A friction-driven toy coach grips the floor through its tyres. It has four, so 400,000 are needed a year.

- The axle's centre is 16 mm above the floor.
- The wheel has a rim of 18.5 mm diameter, 8.1 mm wide between shoulders of 21.5 mm (outer) and 20.5 mm (inner).
- Fixed sheet lies 2.2 mm outboard of the outer shoulder's inner face, and 18.5 mm ahead of and behind the axle. The wheel floats up to 0.6 mm outwards.
- Worst load, with a child's hand on the roof: 18 N on a rear tyre, and 0.25 N m before it skids. The tyre should not creep on its rim.
- It runs on hard indoor floors at about 600 rpm, and should look like a treaded coach tyre.
- It is fitted by hand, without glue.

Grip decides the material: natural rubber, compression moulded. The axle height sets the outside diameter, 32 mm as moulded; stretched onto the rim, it grows by about 1 mm. The width is 8 mm, which drops between the shoulders with 0.1 mm to spare.

The bore is moulded 1.6 mm smaller than the rim, at 16.9 mm. Fitting it stretches the rubber by 9 %, and that squeeze has to carry the drive: 0.25 N m at the rim's 9.25 mm radius is 27 N. Creep is still to be tested.

The mould parts across the axis, so the tread must be open towards the faces. I cut 36 notches into each shoulder, 0.6 mm wide and up to 0.8 mm deep. The middle of the tread stays plain and keeps its full contact with a smooth floor. The outer edges are rounded to 2 mm. A fine raised ring on each sidewall stands out 0.3 mm, which still leaves 1.3 mm to the sheet outboard of it with the wheel's float used up.

The model, in FreeCAD:

```python
"""Tyre. As moulded; on the rim its bore is stretched by 9 %."""

import math

import FreeCAD as App
import Part
from FreeCAD import Vector

TYRE_D = 32
TYRE_W = 8
TYRE_EDGE = 2
TREADS, TREAD_W, TREAD_DEEP, TREAD_L, SIDEWALL_D, SIDEWALL_RIB = 36, 0.6, 0.8, 1.8, 25.5, 0.3
RIM_D = 18.5
STRETCH = 0.8
BOTH = (-1, 1)

bore_r = RIM_D / 2 - STRETCH
rib_r = SIDEWALL_D / 2

tyre_r = TYRE_D / 2
half_w = TYRE_W / 2
edge_mid = TYRE_EDGE * (1 - math.sqrt(0.5))

bore_bottom = Vector(bore_r, 0, -half_w)
rib_bottom_in = Vector(rib_r - SIDEWALL_RIB, 0, -half_w)
rib_bottom = Vector(rib_r, 0, -half_w - SIDEWALL_RIB)
rib_bottom_out = Vector(rib_r + SIDEWALL_RIB, 0, -half_w)
edge_bottom_in = Vector(tyre_r - TYRE_EDGE, 0, -half_w)
edge_bottom = Vector(tyre_r - edge_mid, 0, -half_w + edge_mid)
edge_bottom_out = Vector(tyre_r, 0, -half_w + TYRE_EDGE)
edge_top_out = Vector(tyre_r, 0, half_w - TYRE_EDGE)
edge_top = Vector(tyre_r - edge_mid, 0, half_w - edge_mid)
edge_top_in = Vector(tyre_r - TYRE_EDGE, 0, half_w)
rib_top_out = Vector(rib_r + SIDEWALL_RIB, 0, half_w)
rib_top = Vector(rib_r, 0, half_w + SIDEWALL_RIB)
rib_top_in = Vector(rib_r - SIDEWALL_RIB, 0, half_w)
bore_top = Vector(bore_r, 0, half_w)

profile = [
    Part.LineSegment(bore_bottom, rib_bottom_in),
    Part.Arc(rib_bottom_in, rib_bottom, rib_bottom_out),
    Part.LineSegment(rib_bottom_out, edge_bottom_in),
    Part.Arc(edge_bottom_in, edge_bottom, edge_bottom_out),
    Part.LineSegment(edge_bottom_out, edge_top_out),
    Part.Arc(edge_top_out, edge_top, edge_top_in),
    Part.LineSegment(edge_top_in, rib_top_out),
    Part.Arc(rib_top_out, rib_top, rib_top_in),
    Part.LineSegment(rib_top_in, bore_top),
    Part.LineSegment(bore_top, bore_bottom),
]
face = Part.Face(Part.Wire([curve.toShape() for curve in profile]))
tyre = face.revolve(Vector(0, 0, 0), Vector(0, 0, 1), 360)

for s in BOTH:
    tread = Part.makeBox(
        2 * TREAD_DEEP,
        TREAD_W,
        2 * TREAD_L,
        Vector(tyre_r - TREAD_DEEP, -TREAD_W / 2, s * half_w - TREAD_L),
    )
    treads = [
        tread.rotated(Vector(0, 0, 0), Vector(0, 0, 1), (180 + i * 360) / TREADS)
        for i in range(TREADS)
    ]
    tyre = tyre.cut(treads)

result = tyre
Part.show(result)
```
